Design the cushion that softens heel strike in a prosthetic foot: under 1,580 N on a 15 degree plate, 45 mm behind the ankle bolt, the heel should give about 10 mm, once a second, from -10 to 60 °C. From the bolt axis and the floor, the rigid keel above has a level seat at height 39 that ends 21.4 mm behind the bolt, a step up to 59 there, a tail rising rearward at 30 degrees, and a slope falling forward at 30 degrees from 30.5 mm ahead, where a blend of 38 mm radius joins it to the seat; under the seat hang a 40 x 5 mm washer and a 23 x 3.2 mm spring washer, which must not drop out, and a 16 mm bolt head comes up from below. The outer skin, at least 3 mm thick, has its sole at height 10 and its back 65 mm behind the bolt; 20,000 cushions a year.

Polyurethane foam at 0.4 g/cm³ and 4 MPa acts as spring and damper in one. As a rough column, 58 mm high and, less the bolt's well, 2,080 mm² at its widest level behind the bolt, it gives 1,580 × 58 / (4 × 2,080) = 11 mm, close to the 10 mm asked and to be tested.

The top follows the keel's flats, where it is glued. The bottom lies at height 15, which leaves about 5 mm for the skin. The plan is an ellipse, cut off straight in front and widest (52 mm) at height 22, where the mould parts.

Six blind pockets, from 7 mm across, soften it evenly on both sides. They open upward with 1.5 degrees of draft, so the mould's lid forms them and the keel closes them against the skin's foam.

Two stepped nests hold the washers with 0.2 mm of play all round. The well below is 21 mm wide at its top: the bolt head passes, and the 23 mm spring washer rests on a 1 mm ledge.

The model, in FreeCAD:

```python
"""Heel wedge."""

import math
import FreeCAD as App
import Part
from FreeCAD import Vector

TOP = 86  # the keel's top face above the floor, with the heel on a 10 mm block
SEAT_Z, WELL_D = 39, 21  # the adapter's bolt, ISO 4762 M10x65, comes up the well and enters the adapter by 10.5
WASHER_D = 40
WASHER_T = 5
SPRING_D = 23
SPRING_HEIGHT = 3.2
WASHER_PLAY = 0.2
DRAFT = 1
SLOPE, SEAT_BLEND_R = 30, 38  # the keel's underside rises to the washer's seat, with a wide blend
SEAT_FRONT, SEAT_REAR, STEP_LEAN, STEP_R = -30.5, 21.4, 1, 2  # behind the seat it steps up
TAIL_Z = 47
WEDGE_CENTRE = (0, -10)
WEDGE_ROWS = [(15, 19, 61), (22, 26, 68), (80, 18.5, 54)]  # z, half width, half length: its top lies wholly on the flats of the keel's underside
WEDGE_POCKETS = [(6.2, 30.5, 22), (12, -31, 20), (12, -44, 20)]  # x on each side, y, height of the floor
WEDGE_POCKET_D, WEDGE_POCKET_R, WEDGE_DRAFT = 7, 3, 1.5
WASHER_Z = SEAT_Z - WASHER_T
SPRING_Z = WASHER_Z - SPRING_HEIGHT
FAR = 300


def tan(degrees):
    return math.tan(math.radians(degrees))


def tail_z(y):
    return TAIL_Z + y * tan(SLOPE)


def slope_y(z):
    return SEAT_FRONT - (SEAT_Z - z) / tan(SLOPE)


def step_y():
    return SEAT_REAR + (tail_z(SEAT_REAR) - SEAT_Z) * tan(STEP_LEAN)


def bolt_well():
    return Part.makeCone(WELL_D / 2 + SPRING_Z * tan(DRAFT), WELL_D / 2, SPRING_Z)


def corner(shape, y, z):
    """The edge along x through this point of the side view."""
    return [e for e in shape.Edges if e.CenterOfMass.distanceToPoint(Vector(0, y, z)) < 0.01][0]


def room_under_keel():
    """The space below the keel's slope, seat, step and tail, with the seat's blend and the step rounded."""
    widest = WEDGE_ROWS[1][0]
    step_top = (step_y(), tail_z(step_y()))
    outline = [
        (slope_y(widest), widest),
        (slope_y(widest) + widest, 0),
        (TOP, 0),
        (TOP, tail_z(TOP)),
        step_top,
        (SEAT_REAR, SEAT_Z),
        (SEAT_FRONT, SEAT_Z),
    ]
    points = [Vector(-FAR, y, z) for y, z in outline]
    room = Part.Face(Part.makePolygon(points + points[:1])).extrude(Vector(2 * FAR, 0, 0))
    room = room.makeFillet(SEAT_BLEND_R, [corner(room, SEAT_FRONT, SEAT_Z)])
    return room.makeFillet(STEP_R, [corner(room, SEAT_REAR, SEAT_Z), corner(room, *step_top)])


def wedge_blank():
    x, y = WEDGE_CENTRE
    rows = []
    for z, half_width, half_length in WEDGE_ROWS:
        ellipse = Part.Ellipse(Vector(x, y + half_length, z), Vector(x - half_width, y, z), Vector(x, y, z))
        rows.append(Part.Wire([ellipse.toShape()]))
    return Part.makeLoft(rows, True, True).common(room_under_keel())


def washer_nests():
    """The wedge's steps for both washers. The well is narrower than either, so they stay in."""
    top = SEAT_Z + STEP_R
    nests = []
    for d, floor in ((WASHER_D, WASHER_Z), (SPRING_D, SPRING_Z)):
        r = d / 2 + WASHER_PLAY
        nests.append(Part.makeCone(r, r + (top - floor) * tan(WEDGE_DRAFT), top - floor, Vector(0, 0, floor)))
    return nests


def wedge_pockets():
    pockets = []
    for x, y, floor in WEDGE_POCKETS:
        r = WEDGE_POCKET_D / 2
        for side in (x, -x):
            pocket = Part.makeCone(r, r + (TOP - floor) * tan(WEDGE_DRAFT), TOP - floor, Vector(side, y, floor))
            rim = [e for e in pocket.Edges if e.CenterOfMass.z < floor + 1]
            pockets.append(pocket.makeFillet(WEDGE_POCKET_R, rim))
    return pockets


wedge = wedge_blank()
for hollow in wedge_pockets() + washer_nests() + [bolt_well()]:
    wedge = wedge.cut(hollow)

result = wedge
Part.show(result)
```
